- Clamps the outer ring of a crossed roller bearing in a robot's elbow, and carries the shaft seal in front of it.
- Datum: the front face of the bearing's outer ring, z = 0, with z forward.
- Bearing: 80 × 120 × 16 mm. Its outer ring reaches in to a diameter of 103 mm; the inner ring turns.
- Housing: a recess of 150 mm bore with its floor at z = -0.2 and its front edge at z = 18. Eight M5 threads, 12 mm deep, on a 135 mm circle in the floor.
- Seal: 90 × 110 × 12 mm, pressed in, concentric with the bearing.
- O-ring: 120 × 2 mm, round the bearing's outer ring, in a 2.6 mm chamfer at the inner edge of the recess floor. The clamping face has to squeeze it.
- The forearm turns past at z = 19.
- Load: up to 412 N m of tilting moment through the bearing.
- Grease behind, workshop dust in front.
- Yearly need: 400.

Everything that matters here is round and concentric, so the ring is turned from 6061-T6 and then drilled.

Outside it is 149.9 mm, a close fit in the 150 mm recess, which centres the seal. The rear bore is 105 mm. It presses on the bearing's outer ring and stays clear of the inner one. The recess floor lies 0.2 mm lower, so the screws clamp the bearing and not the housing. The same flat face squeezes the O-ring into its chamfer, inside the screws, and so keeps the grease out of that gap.

A 110 mm bore, 12 mm deep, takes the seal and leaves a 4 mm web behind it. The ring is 16 mm thick in all and ends 2 mm inside the housing's edge, clear of the forearm.

With eight screws on 135 mm, the moment loads the worst one with 4 × 412/(8 × 0.135) = 1.5 kN, which an M5 holds. Counterbores of 10 mm, 6 mm deep, sink the heads.

The part in build123d (millimetres):

```python
"""J4 bearing ring."""

import math
from collections import namedtuple
from build123d import *

ELBOW_RISE = 235  # J3 to the J4 line
FLANGE_X = 215  # wrist centre to the tool flange
ALONG, FLIP = Rot(0, 90, 0), Rot(0, 180, 0)  # z turned to +x; z turned over
CLEAR = {3: 3.4, 4: 4.5, 5: 5.5, 6: 6.6, 8: 9, 10: 11, 12: 13.5, 14: 15.5, 16: 18}  # ISO 273
LEAD = 0.8  # lead-in chamfer of seats
EDGE, SEAL_LEAD = (0.5, 0.5), (1.4, 4)  # chamfers of turned pieces, across and along: a plain one, and one that passes a seal's lip
PLAY = 0.04  # off the diameter of a spigot in an H7 seat
SNUG, TIGHT = 0.01, 0.02  # off a pilot that centres gearing; on a seat that is pressed
CLAMP_GAP = 0.2  # under a bearing's ring, so that its screws clamp even a bearing that is 0.1 narrow
CORNER = 2.8
Holes = namedtuple("Holes", "face points d depth fine", defaults=[0])
Seat = namedtuple("Seat", "face d depth lead", defaults=[LEAD])


def polar(r, angle, about=(0, 0)):
    return about[0] + r * math.cos(math.radians(angle)), about[1] + r * math.sin(math.radians(angle))


def circle_of(pcd, count, start=0, about=(0, 0)):
    return [polar(pcd / 2, start + 360 * k / count, about) for k in range(count)]


def places(holes, above=0):
    return [holes.face * Pos(x, y, above) for x, y in holes.points]


def shape(points):
    """A face through corners (x, y) or (x, y, radius)."""
    face = Face(Wire.make_polygon([p[:2] for p in points]))
    for x, y, radius in (p for p in points if len(p) > 2 and p[2]):
        face = face.fillet_2d(radius, [face.vertices().sort_by_distance((x, y, 0))[0]])
    return face if face.normal_at().Z > 0 else -face


def spun(profile):
    """A profile of (r, z) or (r, z, radius), revolved about z."""
    return Solid.revolve(Plane.XZ * shape(profile), 360, Axis.Z)


def prism(face, z0, z1):
    return Solid.extrude(Pos(0, 0, z0) * face, (0, 0, z1 - z0))


def sink(tool, holes):
    with Locations(*places(holes)):
        add(tool, mode=Mode.SUBTRACT)


def drilled(*patterns):
    for h in patterns:
        sink(prism(Face(Wire.make_circle(h.d / 2)), -h.depth, 0), h)


Servo = namedtuple("Servo", "side corner length flange pilot spigot pcd screw shaft reach key")
SERVO_L = Servo(130, 170, 180, 12, 110, 5, 145, 8, 22, 55, 6)  # J1 and J2
SERVO_SM = Servo(55, 74, 108, 7, 40, 2.5, 63, 5, 9, 17, 3)  # J4, with the short shaft
SERVO_S = Servo(40, 54, 116, 5, 30, 2.5, 46, 4, 8, 25, 3)  # J5
SERVO_XS = SERVO_S._replace(length=105)  # J6
RV = namedtuple("RV", "od flange pcd count screw body depth out_z out_d bore bolt dowel bolts")
RV_J1 = RV(222, 24, 204, 8, 10, 182, 28, 50, 170, 48, 10, (70, 0), circle_of(140, 9, 20))
Wave = namedtuple("Wave", "od width pcd count cup depth boss boss_t bore out_pcd out_count out_screw hub hub_l")
WAVE_20 = Wave(70, 7.5, 62, 12, 50.8, 21.3, 32, 4.3, 16, 24, 8, 4, 20.9, 12.2)  # J4
WAVE_J5 = WAVE_20._replace(out_screw=5)
WAVE_17 = Wave(60, 6.5, 54, 12, 43.2, 21.4, 27.2, 3.6, 11, 19, 6, 4, 18.8, 11.1)  # J6
CUP_ROOM = 1.2
Gear = namedtuple("Gear", "module teeth width thinned")  # thinned: what each tooth lacks on the pitch circle
J1_PINION, J1_WHEEL = Gear(2, 21, 14, 0.06), Gear(2, 78, 12, 0.06)
J4_PINION, J4_WHEEL = Gear(1.5, 45, 13, 0.04), Gear(1.5, 72, 18, 0.04)
J6_PINION, J6_WHEEL = Gear(1, 45, 10, 0.04), Gear(1, 72, 15, 0.04)
LASH_W = 5
LASH_STUB = 12
J1_OFFSET, J4_OFFSET, J6_OFFSET = [a.module * (a.teeth + b.teeth) / 2 for a, b in ((J1_PINION, J1_WHEEL), (J4_PINION, J4_WHEEL), (J6_PINION, J6_WHEEL))]
Cartridge = namedtuple("Cartridge", "servo wave bearing pinion plate skirt pilot shoulder springs spring_r")
J4_CARTRIDGE = Cartridge(SERVO_SM, WAVE_20, (30, 55, 10), J4_PINION, 75, -3.5, 76, 24, 6, 22)
J6_CARTRIDGE = Cartridge(SERVO_XS, WAVE_17, (25, 41, 8), J6_PINION, 62.9, 2.5, 48, 6, 3, 13)
BEARING_GAP, BEARING_LIP = 1.5, 1.5  # from the cup to the bearing; beyond it
JOURNAL_FIT = 0.012  # m5 on a pinion: with the pressed outer ring it takes up the bearing's clearance and leaves a light preload


def teeth_start(cartridge):
    """From the cup's boss to the pinion's teeth."""
    return BEARING_GAP + cartridge.bearing[2] + BEARING_LIP + 0.7


def cartridge_reach(cartridge):
    """From the motor's face to the pinion's teeth."""
    return cartridge.servo.reach + cartridge.wave.depth + teeth_start(cartridge)


J1_SEAT_Z, J1_DECK_Z = 190, 170  # the reducer stands on a ribbed deck
J1_TUBE_SEAT = Seat(Pos(0, 0, J1_DECK_Z) * FLIP, RV_J1.bore, J1_SEAT_Z - J1_DECK_Z)
J1_SEAL = (45, 62, 8)
J4_REAR = 130
J4_FACE = 238
J4_RING_SEAT = Seat(Pos(J4_FACE, ELBOW_RISE) * ALONG, 150, 18 + CLAMP_GAP)
J4_BEARING = (80, 120, 16)
J4_BEARING_X = J4_FACE - 18 - J4_BEARING[2]
J4_BEARING_SEAT = Seat(Pos(J4_FACE - J4_RING_SEAT.depth, ELBOW_RISE) * ALONG, J4_BEARING[1], J4_BEARING[2] - CLAMP_GAP, CORNER - CLAMP_GAP)
J4_RING_TAPS = Holes(J4_BEARING_SEAT.face, circle_of(135, 8, 22.5), 5, 12)
J4_TUBE_SEAT = Seat(Pos(J4_REAR - 1, ELBOW_RISE) * Rot(0, -90, 0), 82, 8)
J4_DRIVE_X = 100  # the motor's face
J4_EAR_Z = (3, 10)
J4_GEAR_X = J4_DRIVE_X + cartridge_reach(J4_CARTRIDGE)
FORE_ROOT = J4_FACE + 1
FAR_FLOOR = 48
J4_SPIGOT_X = J4_BEARING_X + J4_BEARING[2]
J4_BORE = 57
J5_SPLINE_Z, J5_SLEEVE_T, J5_SLEEVE_D = 48, 2, 57
J5_OUT_Z = J5_SPLINE_Z - WAVE_J5.depth
J5_NEAR_BEARING, J5_BEARING, J5_INPUT_BEARING, J5_PILOT_BEARING = (55, 72, 9), (40, 52, 7), (8, 19, 6), (5, 11, 5)
WRIST_W = 36.5
CHEEK_IN = 21
CHEEK_OUT = 37
WRIST_REAR = -20
J6_REAR = 122
J6_FACE = 189
J6_BEARING = (50, 80, 13)
J6_BEARING_SEAT = Seat(Pos(J6_FACE, 0) * ALONG, J6_BEARING[1], 8, 0.4)
J6_BEARING_X = J6_FACE - J6_BEARING_SEAT.depth
J6_DRIVE_X = 90
J6_TUNNEL = 66
J6_GEAR_X = J6_DRIVE_X + cartridge_reach(J6_CARTRIDGE)
WRIST_CAP_SEAT = Seat(Pos(WRIST_REAR, J6_OFFSET) * Rot(0, -90, 0), J6_TUNNEL + 1, 12)
J5_OUT_SEAT = Seat(Pos(0, 0, J5_OUT_Z), WAVE_J5.bore - 2 * TIGHT, 6, 0.3)
TRUNNION_SEAT = Seat(Pos(0, 0, -CHEEK_OUT) * FLIP, 23, CHEEK_OUT - CHEEK_IN + 2)
CLAMP_X = 305
HANDLE_D = 24
RING_L = 18
NECK_D = 16
NECK_WALL = 3
NECK_START = 287
NECK_END = 41
LUG_X_ON_NECK = 457


def tip_radius(gear):
    return gear.module * (gear.teeth / 2 + 1)


def turned(outside, inside=None, nose=EDGE, mouth=EDGE, tail=EDGE):
    """Steps of (diameter, to z), after the z that they start from, as a profile with its ends chamfered. A third entry chamfers a step
    where it stands over its neighbours. tail, nose: the outside's first and last chamfer; mouth: the inside's first."""
    def run(steps, way, first, last):
        z, points, sizes = steps[0], [], [None] + [step[0] for step in steps[1:]] + [None]
        for (d, to, *edge), before, after in zip(steps[1:], sizes, sizes[2:]):
            start, end = [own if other is None else edge[0] if edge and way * (other - d) > 0 else None for own, other in ((first, before), (last, after))]
            points += [(d / 2 + way * start[0], z), (d / 2, z + start[1])] if start else [(d / 2, z)]
            points += [(d / 2, to - end[1]), (d / 2 + way * end[0], to)] if end else [(d / 2, to)]
            z = to
        return points
    return run(outside, -1, tail, nose), run(inside, 1, mouth, EDGE) if inside else [(0, outside[0]), (0, outside[-1][1])]


def revolved(sides):
    add(spun(sides[0] + sides[1][::-1]))


def pinion_sides(cartridge):
    """The cup's boss is screwed to its rear face (z = 0); the stub in front carries the lash gear."""
    journal, _, width = cartridge.bearing
    start, end = teeth_start(cartridge), teeth_start(cartridge) + cartridge.pinion.width
    return turned([-3, (cartridge.wave.bore - SNUG, 0), (journal + JOURNAL_FIT, BEARING_GAP + width, EDGE), (journal + 4, start), (2 * tip_radius(cartridge.pinion), end), (LASH_STUB - PLAY, end + LASH_W + 0.1)])


def lash_sides(cartridge):
    return turned([0, (2 * tip_radius(cartridge.pinion), LASH_W)], [0, (LASH_STUB, LASH_W)])


def plate_sides(cartridge):
    """From the motor's face (z = 0); its skirt centres it on the circular spline, and at J6 on the adapter too."""
    servo, wave = cartridge.servo, cartridge.wave
    seat, end = servo.reach - wave.width, servo.reach + cartridge.skirt
    return turned([0, (cartridge.plate, end)], [0, (servo.pilot + SNUG, servo.spigot + 0.5), (26, seat - 1), (wave.cup + 2, seat), (wave.od + SNUG, end)], nose=(0.3, 0.3), mouth=(0.3, 0.3))


def adapter_sides(cartridge, *outside):
    """From the circular spline's seat (z = 0); the last step outside is its nose's diameter."""
    (_, od, width), wave = cartridge.bearing, cartridge.wave
    seat = wave.depth + BEARING_GAP
    end = seat + width + BEARING_LIP
    start = min(cartridge.skirt + 0.5, 0)  # where the motor plate's skirt stops short, the adapter has a recess for the spline
    return turned([start, *outside[:-1], (outside[-1], end)], [start, *[(wave.od + SNUG, 0)] * (start < 0), (max(wave.cup + CUP_ROOM, od + 2), seat), (od - TIGHT, seat + width, EDGE), (od - 4, end)])


J5_CAP_T, J5_COLLAR, PULLEY_L = 4, 0.5, 11
J5_CAP_Z = J5_SPLINE_Z + WAVE_J5.width
J5_INPUT_Z = J5_SPLINE_Z + WAVE_J5.hub_l + J5_COLLAR  # where the input shaft's bearing starts
J5_PILOT_Z = J5_OUT_Z + WAVE_J5.boss_t  # and where its pilot bearing ends
PULLEY_Z = J5_INPUT_Z + J5_INPUT_BEARING[2] + 1.3
J5_CAP_SEAT = J5_INPUT_Z - J5_CAP_Z
TRUNNION_L, DRUM = FAR_FLOOR - CHEEK_OUT, (24, 18, 40)  # the drum of the J6 lead's coil: outside, bore, end
J6_INNER_END = J6_BEARING_X + J6_BEARING[2]
J1_HUB_L, J4_WEB_X, J6_WEB_X = 17, 196, 166
J4_SEAL, J4_TUBE_SEAL, J6_SEAL, J6_RING_END = (90, 110, 12), (55, 80, 8), (60, 72, 7), J6_FACE + 18
J4_SLEEVE_L = FORE_ROOT - J4_SPIGOT_X
STUB_COLLAR = 6
ADAPTER_X = 255
ADAPTER_END = CLAMP_X - 4
STUB_THREAD = Holes(Pos(0, 0, 20), [(0, 0)], 14, 11, 1)
UNION_THREAD = STUB_THREAD._replace(face=Pos(0, 0, ADAPTER_X) * FLIP, depth=NECK_START - STUB_COLLAR - ADAPTER_X)
SEAT_START = NECK_END + STUB_COLLAR
SEAT_END = SEAT_START + 22  # where the nozzle's insulator stops
SEAT_THREAD = STUB_THREAD._replace(face=Pos(0, 0, SEAT_START) * FLIP, depth=15.5)
NOZZLE_THREAD = STUB_THREAD._replace(face=Pos(0, 0, SEAT_END + 18), depth=13)
TIP_Z = SEAT_END + 46
SIDES = {
    "J1 guard tube": turned([-4, (76, 0), (J1_TUBE_SEAT.d - 0.1, J1_TUBE_SEAT.depth + 8, (1, 3)), (J1_SEAL[0], 133)], [-4, (40, 133)], SEAL_LEAD),
    "J1 pinion": turned([0, (35, J1_HUB_L), (2 * tip_radius(J1_PINION), J1_HUB_L + J1_PINION.width)], [0, (SERVO_L.shaft + 0.01, J1_HUB_L + J1_PINION.width)]),
    "J4 adapter": adapter_sides(J4_CARTRIDGE, (J4_CARTRIDGE.plate, J4_EAR_Z[0]), (100, J4_EAR_Z[1]), (J4_CARTRIDGE.pilot - TIGHT, J4_CARTRIDGE.shoulder, EDGE), 62),
    "J6 adapter": adapter_sides(J6_CARTRIDGE, (WAVE_17.od - SNUG, J6_CARTRIDGE.shoulder), J6_CARTRIDGE.pilot - TIGHT),
    "J4 motor plate": plate_sides(J4_CARTRIDGE),
    "J6 motor plate": plate_sides(J6_CARTRIDGE),
    "J4 pinion": pinion_sides(J4_CARTRIDGE),
    "J6 pinion": pinion_sides(J6_CARTRIDGE),
    "J4 lash gear": lash_sides(J4_CARTRIDGE),
    "J6 lash gear": lash_sides(J6_CARTRIDGE),
    "J5 sleeve": turned([CHEEK_OUT - J5_NEAR_BEARING[2], (J5_NEAR_BEARING[0] - SNUG, CHEEK_OUT), (J5_SLEEVE_D, J5_SPLINE_Z - J5_SLEEVE_T), (WAVE_J5.od - SNUG, J5_SPLINE_Z)], [CHEEK_OUT - J5_NEAR_BEARING[2], (WAVE_J5.cup + CUP_ROOM, J5_SPLINE_Z)], nose=(0.2, 0.2), mouth=(0.3, 0.3)),
    "J5 input cap": turned([-1.3, (72.6, J5_CAP_T), (28, PULLEY_Z - J5_CAP_Z - 0.5)], [-1.3, (WAVE_J5.od + SNUG, 0), (WAVE_J5.cup + 2, 1), (WAVE_J5.hub + 2, J5_CAP_SEAT), (J5_INPUT_BEARING[1], J5_CAP_SEAT + J5_INPUT_BEARING[2], EDGE), (16, PULLEY_Z - J5_CAP_Z - 0.5)], mouth=(0.3, 0.3), tail=(0.3, 0.3)),
    "J5 input shaft": turned([J5_PILOT_Z - J5_PILOT_BEARING[2], (J5_PILOT_BEARING[0] - SNUG, J5_PILOT_Z), (6.5, J5_SPLINE_Z), (SERVO_SM.shaft, J5_INPUT_Z - J5_COLLAR, EDGE), (11, J5_INPUT_Z), (J5_INPUT_BEARING[0] + SNUG / 2, PULLEY_Z + PULLEY_L)]),
    "J5 pilot bush": turned([J5_OUT_Z - J5_OUT_SEAT.depth, (WAVE_J5.bore - SNUG, J5_PILOT_Z - 0.1)], [J5_OUT_Z - J5_OUT_SEAT.depth, (9.2, J5_PILOT_Z - J5_PILOT_BEARING[2]), (J5_PILOT_BEARING[1], J5_PILOT_Z - 0.1)]),
    "J4 gear": turned([J4_GEAR_X, (2 * tip_radius(J4_WHEEL), J4_GEAR_X + J4_WHEEL.width), (90, J4_BEARING_X), (J4_BEARING[0], J4_SPIGOT_X - 5.5)], [J4_GEAR_X, (J4_TUBE_SEAL[1], J4_GEAR_X + J4_TUBE_SEAL[2]), (78, J4_WEB_X), (J4_BORE, J4_SPIGOT_X - 5.5)]),
    "J6 gear": turned([J6_GEAR_X, (2 * tip_radius(J6_WHEEL), J6_GEAR_X + J6_WHEEL.width), (58, J6_BEARING_X)], [J6_GEAR_X, (52, J6_WEB_X), (34, J6_BEARING_X - 7), (J6_BEARING[0] + SNUG, J6_BEARING_X)]),
    "J4 bearing ring": turned([0, (J4_RING_SEAT.d - 0.1, 16)], [0, (105, 16 - J4_SEAL[2]), (J4_SEAL[1], 16)]),
    "J4 seal sleeve": turned([0, (J4_SEAL[0], J4_SLEEVE_L)], [0, (J4_BEARING[0], J4_SLEEVE_L)], SEAL_LEAD),
    "J4 guard tube": turned([106, (J4_TUBE_SEAL[0], J4_REAR - 1), (J4_TUBE_SEAT.d + 0.09, J4_REAR + 7), (J4_TUBE_SEAL[0], 246)], [106, (50, 246)], SEAL_LEAD),
    "J5 trunnion": turned([-5, (TRUNNION_SEAT.d - TIGHT, 0), (43, TRUNNION_L - J5_BEARING[2]), (J5_BEARING[0] + 0.015, TRUNNION_L, EDGE), (DRUM[0], DRUM[2])], [-5, (DRUM[1], DRUM[2])], mouth=(1.2, 1.2)),
    "J6 bearing ring": turned([J6_FACE + CLAMP_GAP, (104, J6_RING_END)], [J6_FACE + CLAMP_GAP, (J6_BEARING[1], J6_INNER_END), (69, J6_RING_END - J6_SEAL[2]), (J6_SEAL[1], J6_RING_END)], mouth=[CORNER - CLAMP_GAP] * 2),
    "Tool flange": turned([J6_BEARING_X - 6, (J6_BEARING[0], J6_INNER_END), (J6_SEAL[0], FLANGE_X - 7, (2, 5)), (64, FLANGE_X)], [J6_BEARING_X - 6, (34, FLANGE_X - 3), (40, FLANGE_X)]),
    "J6 guard tube": turned([J6_REAR + 1, (32, J6_BEARING_X - 6), (34.07, FLANGE_X - 3.5, EDGE)], [J6_REAR + 1, (28, FLANGE_X - 3.5)], mouth=(0.2, 0.2), tail=SEAL_LEAD),
    "Torch ring": turned([-2.5, (40 - PLAY, 0), (64, RING_L)], [-2.5, (30, RING_L)]),
    "Torch sleeve": turned([-2, (29.9, RING_L), (38, 45), (31, 66)], [-2, (26, 66)]),
    "Neck stub": turned([-12, (NECK_D - 2 * NECK_WALL - 0.1, 0), (NECK_D - 0.1, STUB_COLLAR), (STUB_THREAD.d, 20)], [-12, (6.5, 20)]),
    "Torch adapter": turned([ADAPTER_X, (22, ADAPTER_END)], [ADAPTER_X, (UNION_THREAD.d - UNION_THREAD.fine, NECK_START - STUB_COLLAR), (NECK_D + 0.2, ADAPTER_END)]),
    "Torch handle": turned([ADAPTER_END, (HANDLE_D, 412), (31, 430, (2, 3)), (26, 444, (1, 1)), (22, LUG_X_ON_NECK - 1)], [ADAPTER_END, (NECK_D + 0.2, LUG_X_ON_NECK - 1)]),
    "Nozzle seat": turned([SEAT_START, (22, SEAT_END), (NOZZLE_THREAD.d, SEAT_END + 18), (11, TIP_Z)], [SEAT_START, (SEAT_THREAD.d - SEAT_THREAD.fine, SEAT_END - 3), (5, TIP_Z)]),
    "Nozzle insulator": turned([SEAT_END, (21, SEAT_END + 2), (18.08, SEAT_END + 18)], [SEAT_END, (NOZZLE_THREAD.d + 0.4, SEAT_END + 5), (NOZZLE_THREAD.d - NOZZLE_THREAD.fine, SEAT_END + 18)]),
}
SIDES["Nozzle"] = tuple([(r, SEAT_END + z) for r, z in side] for side in ([(10.2, 2), (10.5, 2.3), (10.5, 26), (11.2, 26), (11.5, 26.3), (11.5, 43.7), (11.2, 44), (10.5, 44), (7.5, 77.7), (7.2, 78)], [(9.5, 2), (9, 2.5), (9, 19), (8.5, 20), (8.5, 49), (6, 54), (6, 77.7), (6.3, 78)]))
CAP_R, CAP_IN = (WRIST_CAP_SEAT.d - PLAY) / 2, 29
SIDES["Wrist cap"] = ([(CAP_R - 0.5, -11), (CAP_R, -10.5), (CAP_R, 0), (WRIST_W - 0.5, 0), (WRIST_W - 0.5, 9, 7), (0, 9)], [(CAP_IN, -11), (CAP_IN, 5), (0, 5)])


def on_z(z, holes, d, depth, flip=False):
    return Holes(Pos(0, 0, z) * (FLIP if flip else Location()), holes.points, d, depth)


J4_RING_HOLES = [on_z(16, J4_RING_TAPS, CLEAR[5], 16), on_z(16, J4_RING_TAPS, 10, 6)]

with BuildPart() as ring:
    revolved(SIDES["J4 bearing ring"])
    drilled(*J4_RING_HOLES)

result = ring.part
```
